A servo's output wheel has to drive a crank, and this piece is the coupling between them. Origin on the servo's axis, which is y; x runs out along the crank.

The wheel, 13 mm across, has a slot 3.05 wide in y and 6.56 high in z, open toward +x and ending at x −3.6. The servo's case stands round the wheel, up to 10 mm from the axis, and leaves only a slit 3.6 wide in y, centred on y 0, for the coupling to swing in. An M2 screw comes along the axis. The crank has a T-shaped slot, entered from −y and 8.2 deep, from y −5 to 3.2: neck 6.6 high, head 12.6 high from x 15.95 to 18.55. Another M2 screw comes through its closed side at x 15.7.

Torque is 1.1 N m both ways, and an off-centre finger can add 0.74 N m of twist about x. No play is allowed at the crank. The crank must come off the servo for service. We need 30 a year.

Two demands differ: the joint at the wheel must come apart, while the one at the crank must have no play. The tongue therefore plugs into the wheel as a plain blade, held by the axial screw, and is bonded into the crank.

The blade is 3 × 6.5 mm and reaches 3.5 mm past the axis, with 0.8 mm bevels to find the slot. At the screw hole 1.1 N m bends it with 1,100 / 20.5 = 54 MPa. The finger's twist adds about 51 MPa of shear. Both suit 6061-T6, and printed nylon would not hold them.

The tee's head is 12.5 × 2.5 mm, which leaves 0.05 mm on each face for epoxy. Its corners are rounded so that a small end mill can cut the slot to match. A tapped M2 hole takes the locking screw, which keeps the tee in if the bond fails.

CAD program (CadQuery, mm):

```python
"""Tongue."""

import cadquery as cq

BLADE_T, BLADE_W, BLADE_TAIL, BLADE_LEAD = 3, 6.5, 3.5, 0.8
CRANK_W, NECK_FROM, HEAD_FROM, HEAD_TO, HEAD_H, TONGUE_R, HEAD_R = 10, 13, 16, 18.5, 12.5, 1.6, 1.1  # the tee's corners are round
CRANK_WALL = 1.8
LOCK_X = 15.7
LOCK_DEPTH = 4.2
LOCK_PILOT = 5.4


def drill(x, y, radius, depth):
    """A drill that enters at y and runs towards -y."""
    return cq.Workplane("XZ", origin=(x, y, 0)).circle(radius).extrude(depth)


def tee(play):
    """Neck and head of the tongue, seen along the servo's axis."""
    neck, head = BLADE_W / 2 + play, HEAD_H / 2 + play
    half = [(NECK_FROM, neck), (HEAD_FROM - play, neck), (HEAD_FROM - play, head), (HEAD_TO + play, head)]
    return (
        cq.Workplane("XZ", origin=(0, CRANK_W / 2 - CRANK_WALL, 0))
        .polyline([(x, -z) for x, z in half] + half[::-1])
        .close()
        .extrude(CRANK_W - CRANK_WALL)
        .edges("|Y")
        .filter(lambda e: e.Center().x > NECK_FROM + 1 and abs(e.Center().z) < neck + 0.1)
        .fillet(TONGUE_R - play)
        .edges("|Y")
        .filter(lambda e: abs(e.Center().z) > head - 0.1)
        .fillet(HEAD_R + play)
    )


# the blade in the servo's wheel
blade = (
    cq.Workplane("XY")
    .box(BLADE_TAIL + NECK_FROM, BLADE_T, BLADE_W, centered=(False, True, True))
    .translate((-BLADE_TAIL, 0, 0))
    .faces("<X")
    .edges("|Y")
    .chamfer(BLADE_LEAD)
)

tongue = (
    tee(0)
    .union(blade)
    .cut(drill(0, BLADE_T / 2, 1, BLADE_T))  # M2
    .cut(drill(LOCK_X, CRANK_W / 2 - CRANK_WALL, 1, LOCK_DEPTH))  # M2
    .cut(drill(LOCK_X, CRANK_W / 2 - CRANK_WALL, 0.8, LOCK_PILOT))
)

result = tongue
```
